Sticky labels, 2 × 2 to 100 × 40 mm, slide glue side down off a peel blade and wait on this plate for a vacuum nozzle. They must lift off cleanly.

Datum: the blade's tip, level with its top. The plate lies flush with that top, between two side plates 144 mm apart. M4 screws enter each end 9.7 and 39.7 mm beyond the tip, 7 mm down. Labels run from 28 to 133 mm from the left side plate. The liner turns round the tip and goes down, leaning 13° back under the blade.

A fibre sensor must see a 2 mm label before it leaves the liner. It is a 0.5 mm needle, 11.5 mm from shoulder to tip, with 4 mm of M3 thread at its base. It stands 1.8 mm beyond the tip, 36 mm from the left plate. 480 a year.

Glue grips by area, so the top is cut into 105 V-grooves at 1 mm pitch, 0.8 mm wide, and given a non-stick coat. Labels touch only ridges 0.2 mm wide, yet a 2 mm label still spans two of them and lies flat. The grooves run the way the labels slide.

The plate is milled from 6061, 48 mm deep for the 40 mm label. Its 12 mm thickness puts the 11.5 mm needle 0.5 mm below the ridges, out of the glue. The needle has a 0.6 mm hole, and the tap drill's cone leads it in.

So close to the edge, the M3 thread would break out of the front face. A toe 1.2 mm deep and 7 mm high, low on that face, gives it a wall. The liner leans away there and passes by about 0.4 mm.

The model, in CadQuery:

```python
"""Landing plate, drawn where it stands in its feeder: the blade's tip is at y = -350.7 with its top at z = 850,
the labels slide toward +y, and the left side plate's inner face is at x = 12.
"""

import cadquery as cq


def inset(limits, by):
    return limits[0] + by, limits[1] - by


PITCH = {3: 0.5, 4: 0.7, 5: 0.8, 6: 1, 8: 1.25, 10: 1.5, 12: 1.75, 16: 2}
FEEDER_T = 12
FEEDER_W = 168
LINER_X = 40
WIDEST = 105
PEEL_Z = 850
LANDING_Y, GROOVE = (-350, -302), (1, 0.8)  # pitch and width of the plate's V grooves
FIBRE_AT = (48, LANDING_Y[0] + 1.1)
FIBRE_TIP = 0.5
FIBRE_THREAD = (3, 4)
LANDING_TOE = (1.2, 7)


def block(xs, ys, zs):
    size = [s[1] - s[0] for s in (xs, ys, zs)]
    return cq.Workplane("XY", origin=(xs[0], ys[0], zs[0])).box(*size, centered=False)


def tap(points, m, depth, way=1):
    """Blind threads, drilled three pitches deeper."""
    thread = points.circle(m / 2).extrude(way * depth)
    core = points.circle(round(m - PITCH[m], 1) / 2).extrude(way * (depth + 3 * PITCH[m]))
    return thread.union(core)


FEEDER_INSIDE = inset((0, FEEDER_W), FEEDER_T)
BAR_SCREWS = [(y, PEEL_Z - FEEDER_T / 2 - 1) for y in inset(LANDING_Y, 9)]

low, (m, thread) = PEEL_Z - FEEDER_T, FIBRE_THREAD

plate = block(FEEDER_INSIDE, LANDING_Y, (low, PEEL_Z)).union(
    block(FEEDER_INSIDE, (LANDING_Y[0] - LANDING_TOE[0], LANDING_Y[0]), (low, low + LANDING_TOE[1]))
)
for x, way in zip(FEEDER_INSIDE, (1, -1)):
    plate = plate.cut(tap(cq.Workplane("YZ", origin=(x, 0, 0)).pushPoints(BAR_SCREWS), 4, 11, way))

# square bars on edge, sunk to half their height, leave the V grooves
grooves = (
    cq.Workplane("XZ", origin=(LINER_X + WIDEST / 2, LANDING_Y[0], PEEL_Z))
    .rarray(GROOVE[0], 1, round(WIDEST / GROOVE[0]), 1)
    .polygon(4, GROOVE[1])
    .extrude(LANDING_Y[0] - LANDING_Y[1])
) if False else (
    cq.Workplane("XZ", origin=(LINER_X + WIDEST / 2, LANDING_Y[0], PEEL_Z))
    .rarray(GROOVE[0], 1, round(WIDEST / GROOVE[0]), 1)
    .polygon(nSides=4, diameter=GROOVE[1])
    .extrude(LANDING_Y[0] - LANDING_Y[1])
)
plate = plate.cut(grooves)

fibre = cq.Workplane("XY", origin=(*FIBRE_AT, low))
plate = plate.cut(fibre.circle((FIBRE_TIP + 0.1) / 2).extrude(FEEDER_T))
plate = plate.cut(tap(fibre.pushPoints([(0, 0)]), m, thread + PITCH[m]))
drill_point = cq.Solid.makeCone(
    (m - PITCH[m]) / 2, 0, 0.3 * (m - PITCH[m]), pnt=cq.Vector(*FIBRE_AT, low + thread + 4 * PITCH[m])
)
plate = plate.cut(cq.Workplane(obj=drill_point))

result = plate
```
